Grip for the two driven wheels of an indoor cleaning robot, 200,000 pieces a year.

The wheel's axis runs 32.5 mm above the floor. The rim is ABS, 16 mm wide and 56.2 mm across at its middle, falling to 55.9 mm at both edges. Round its middle stand 12 lugs, each 2 mm long, 3 mm wide and 0.4 mm high. The wheel box leaves 1.5 mm free beside the inboard edge of the rim.

Each wheel carries up to 10.5 N and drives with up to 0.2 N m at 80 rpm. It has to climb a 4 mm rug edge, which takes a friction of 0.55. Floors may be dusty or damp, and the robot must not mark or rattle on tiles. Workers fit the piece by hand, without adhesive.

Friction of 0.55 on damp, dusty floors calls for a soft material, so the tyre is moulded in TPE. It is a band 3 mm thick with a bore of 54.9 mm. Stretched over the 56.2 mm rim it is 2.4% tight, which a worker can manage by hand. The lugs press into the band and stop it from creeping under the 6 N of drive.

The tread stands 2 mm high, so dust and water have somewhere to go and a rug edge meets corners to bite on. Each side has 36 blocks, 3 mm long at a pitch of 5.7 mm. The rows are staggered by half a pitch, 2.8 mm, so one block touches down before the last one leaves, and the wheel rolls without a rattle. A low rib runs between the rows.

The mould parts between the rows, and each half forms one of them. The soft band lets the core out of the bore.

CAD program (build123d, mm):

```python
"""Tyre."""

import math
from build123d import *

DRAFT = 0.6
CUT = Mode.SUBTRACT
KEEP = Mode.INTERSECT
WHEEL_D = 65
WHEEL_WIDE = 16
HUB_R, TREAD_DEEP, TREAD_COUNT, TREAD_LONG = 28, 2, 36, 3


def disc(d, *spots):
    with BuildSketch() as outline:
        with Locations(*(spots or [(0, 0)])):
            Circle(d / 2)
    return outline.sketch


def faces_of(outlines):
    faces = [face for outline in (outlines if isinstance(outlines, list) else [outlines]) for face in outline.faces()]
    return [face if face.normal_at().Z > 0 else -face for face in faces]


def drafted(face, rise, draft):
    """One outline, raised with draft; a stepped one keeps its corners sharp."""
    if draft and (len(face.edges()) <= 4 or face.inner_wires()):
        return Solid.extrude_taper(face, rise, draft)
    solid = Solid.extrude(face, rise)
    return solid.draft(solid.faces().filter_by(Plane.XY, reverse=True), Plane.XY, draft) if draft else solid


def tapered(outlines, z0, z1, draft=DRAFT):
    """Solids that have these outlines at z0 and narrow by the draft toward z1."""
    solids = [drafted(face, (0, 0, abs(z1 - z0)), draft) for face in faces_of(outlines)]
    return [Pos(0, 0, z0) * (solid if z1 > z0 else solid.mirror(Plane.XY)) for solid in solids]


def prism(outlines, z0, z1, mode=Mode.ADD, draft=DRAFT):
    add(tapered(outlines, z0, z1, draft), mode=mode)


def plate(outlines, z0, z1, mode=Mode.ADD):
    prism(outlines, z0, z1, mode, 0)


def posts(spots, d, z0, z1, mode=Mode.ADD, draft=DRAFT):
    """Round bosses or pockets, d across at z0."""
    high, ends = abs(z1 - z0), [d / 2, d / 2 - abs(z1 - z0) * math.tan(math.radians(draft))]
    with Locations(*[(x, y, (z0 + z1) / 2) for x, y in spots]):
        if draft:
            Cone(*(ends if z1 > z0 else ends[::-1]), high, mode=mode)
        else:
            Cylinder(d / 2, high, mode=mode)


def holes(spots, d, z0, z1):
    posts(spots, d, z0, z1, CUT, 0)


ORIGIN = [(0, 0)]

base, half = WHEEL_D / 2 - TREAD_DEEP, WHEEL_WIDE / 2
with BuildPart() as tyre:
    plate(disc(2 * base), -half, half)
    plate(disc(2 * base + 1.6), -0.6, 0.6)
    for way, shift in ((1, 0), (-1, 0.5)):
        with BuildSketch() as blocks:
            with PolarLocations(base, TREAD_COUNT, 360 * shift / TREAD_COUNT):
                Rectangle(3 * TREAD_DEEP, TREAD_LONG)
            Circle(WHEEL_D / 2, mode=KEEP)
        plate(blocks.sketch, 0, way * half)
    holes(ORIGIN, 2 * HUB_R - 1.1, -half, half)  # stretched over the hub

result = tyre.part
```
